A robot's rear axle rocks 3 degrees each way about a lengthwise pivot. This piece sets the distance at the pivot's front end and carries the load across the gap there.

Measure from the front face of the axle's pivot block, which is tapped M8. A 608 bearing (8 x 22 x 7 mm) sits in a fixed housing, and its near face is 33 mm from the block. The inner ring is about 12.5 mm across; only that ring may be touched. From 30 to 33 mm the housing has a 19 mm hole. Before that, the way leads between two tubes 31.3 mm apart. An M8 screw runs through the bearing into the block.

Radial load at the bearing is 150 N with bumps. The frame is welded, so the 33 mm will vary a little. Annual need: two.

If the screw alone bridged the gap, 150 N at 36.5 mm would put 5.5 N m on its thread: about 200 MPa, changing with every bump. I let the screw clamp a stout sleeve between block and inner ring, so that the sleeve is the axle.

At 18 mm outside and 8.2 mm inside, its section modulus is 548 mm³ and the stress is 10 MPa. Aluminium 6061 is ample. The last 4 mm step down to 12 mm, so that the end bears on the inner ring and clears the outer one.

It is turned and drilled in one chucking, which keeps the bore true to the shoulder, then parted off. The nominal length is 33 mm; the end is faced to suit each welded frame.

The part in build123d (millimetres):

```python
"""Front pivot spacer."""

from build123d import *

LEAD_IN = 0.4
FRONT_GAP = 30.0
BRG_608 = (8.0, 22.0, 7.0)
HOUSING_T = 10.0
PIVOT_SPACER_D, PIVOT_NOSE_D, PIVOT_NOSE_L, PIVOT_SPACER_BORE = 18.0, 12.0, 4.0, 8.2


def turned(*outline):
    """Revolves an outline of (radius, z) about z."""
    with BuildSketch(Plane.XZ) as half:
        Polygon(*outline, align=None)
    revolve(half.sketch, Axis.Z)


gap = FRONT_GAP

r, nose, inside, c = PIVOT_SPACER_D / 2, PIVOT_NOSE_D / 2, PIVOT_SPACER_BORE / 2, LEAD_IN
end = gap + HOUSING_T - BRG_608[2]
shoulder = end - PIVOT_NOSE_L
with BuildPart() as spacer:
    turned((inside, 0), (r - c, 0), (r, c), (r, shoulder - c), (r - c, shoulder), (nose, shoulder), (nose, end), (inside + c, end), (inside, end - c))

result = spacer.part
```
